Controllers and safety relays stand inside a robot's sheet steel pedestal. This is the cover for their access opening, and technicians take it off with a hand tool.

Datum is the middle of the opening's lower edge, which is the deck. The opening is 616 mm wide and 444 mm high, with 8 mm radii at the top corners. A landing lies 1.5 mm behind the pedestal's face and runs 24 to 25 mm inward all round. It has M4 threads at y = ±296 for heights 13, 222 and 431 mm, and at y = 0 for heights 13 and 431 mm.

A cable duct stands upright against the cover at y = −104. Its lower M4 screw passes through at height 13 mm into the landing. The cover should lie flush and match the white pedestal. It carries no load but a leaning hand. Fifty a year.

Flush with a landing 1.5 mm deep means 1.5 mm sheet. DC01, powder-coated, matches the pedestal in material and paint. The landing supports the whole edge, so the cover stays a flat blank: laser-cut, with no bends and no tool.

It measures 612 × 440 mm. That leaves 2 mm all round for coating and cutting tolerance, and the 6 mm corner radii keep that gap even round the opening's 8 mm corners.

Eight 4.5 mm holes match the landing's M4 threads, and a ninth lets the duct's lower screw through. The duct must therefore come off first. Hinges would make opening quicker, but the duct stands across the face.

The sheet weighs 612 × 440 × 1.5 mm³ × 7.85 g/cm³ = 3.2 kg, light enough to hold with one hand while starting a screw. A panel this large and flat may drum, which I accept.

The part in build123d (millimetres):

```python
"""Service panel. The middle of the opening's lower edge, on the pedestal's face, is at (190, 0, 300); z is up and -x points out of the pedestal."""

import math
from build123d import *

CLEARANCE = {2: 2.4, 2.5: 2.9, 3: 3.4, 4: 4.5, 5: 5.5, 6: 6.6, 8: 9, 10: 11, 12: 13.5}
DECK_Z = 300
DUCT_WALL = 1.2
DUCT_Y = -104
DUCT_SCREWS_Z = (313, 752)
PEDESTAL_X0 = 190
SHELL_T = 1.5
PANEL_W = 616
PANEL_TOP = 744
PANEL_SCREWS = [(y, z) for y in (-296, 0, 296) for z in (313, 522, 731) if (y, z) != (0, 522)]


def corners(points):
    """Each corner of a closed outline: its place, the ways to its two neighbours, and its chamfer or radius."""
    for before, (u, v, *size), after in zip(points[-1:] + points[:-1], points, points[1:] + points[:1]):
        here = Vector(u, v)
        yield here, (Vector(before[:2]) - here).normalized(), (Vector(after[:2]) - here).normalized(), size[0] if size else 0


def section(points, plane=Plane.XZ):
    """A lathe section through (radius, z) or (radius, z, chamfer)."""
    cut = [p for here, back, on, size in corners(points) for p in ([here + back * size, here + on * size] if size else [here])]
    with BuildSketch(plane) as sketch:
        with BuildLine():
            Polyline(*cut, close=True)
        make_face()
    return sketch.sketch


def outline(points, plane=Plane.XY):
    """A flat outline through (u, v) or (u, v, corner radius)."""
    arcs = []
    for here, back, on, radius in corners(points):
        half = math.radians(back.get_angle(on)) / 2
        middle = here + (back + on).normalized() * (radius / math.sin(half) - radius) if radius else None
        arcs.append((here + back * radius / math.tan(half), middle, here + on * radius / math.tan(half)))
    with BuildSketch(plane) as sketch:
        with BuildLine():
            for (start, middle, end), following in zip(arcs, arcs[1:] + arcs[:1]):
                if middle is not None:
                    ThreePointArc(start, middle, end)
                if (following[0] - end).length > 1e-6:
                    Line(end, following[0])
        make_face()
    return sketch.sketch


def spots(points, z=0):
    return [Pos(x, y, z) for x, y in points]


def sunk(places, depth):
    return [place * Pos(0, 0, -depth) for place in places]


def within(frame, places):
    return [frame * place for place in places]


def facing(at, way, across=None):
    return Plane(at, x_dir=across or ((0, 0, 1) if not way[2] else (1, 0, 0)), z_dir=way).location


def cut_holes(places, profile):
    with BuildPart(mode=Mode.PRIVATE) as tool:
        revolve(section(profile))
    with Locations(*places):
        add(tool.part, mode=Mode.SUBTRACT)


def bored(places, diameter, depth, above=0):
    cut_holes(places, [(0, above), (0, -depth), (diameter / 2, -depth), (diameter / 2, above)])


def clear(places, thread, depth, above=0):
    bored(places, CLEARANCE[thread], depth, above)


PANEL_SPOTS = [facing((PEDESTAL_X0, y, z), (-1, 0, 0)) for y, z in PANEL_SCREWS]
FRONT_DUCT = facing((PEDESTAL_X0, DUCT_Y, DECK_Z), (-1, 0, 0), (0, 0, 1))
DUCT_SCREWS = spots([(z - DECK_Z, 0) for z in DUCT_SCREWS_Z], DUCT_WALL)  # under the front duct's cover
DUCT_HOLES = sunk(within(FRONT_DUCT, DUCT_SCREWS), DUCT_WALL)

y, gap = PANEL_W / 2, 2
with BuildPart() as panel:
    extrude(outline([(gap - y, DECK_Z + gap, 6), (y - gap, DECK_Z + gap, 6), (y - gap, PANEL_TOP - gap, 6), (gap - y, PANEL_TOP - gap, 6)], Plane.YZ.offset(PEDESTAL_X0)), SHELL_T)
    clear(PANEL_SPOTS + DUCT_HOLES[:1], 4, SHELL_T)

result = panel.part
```
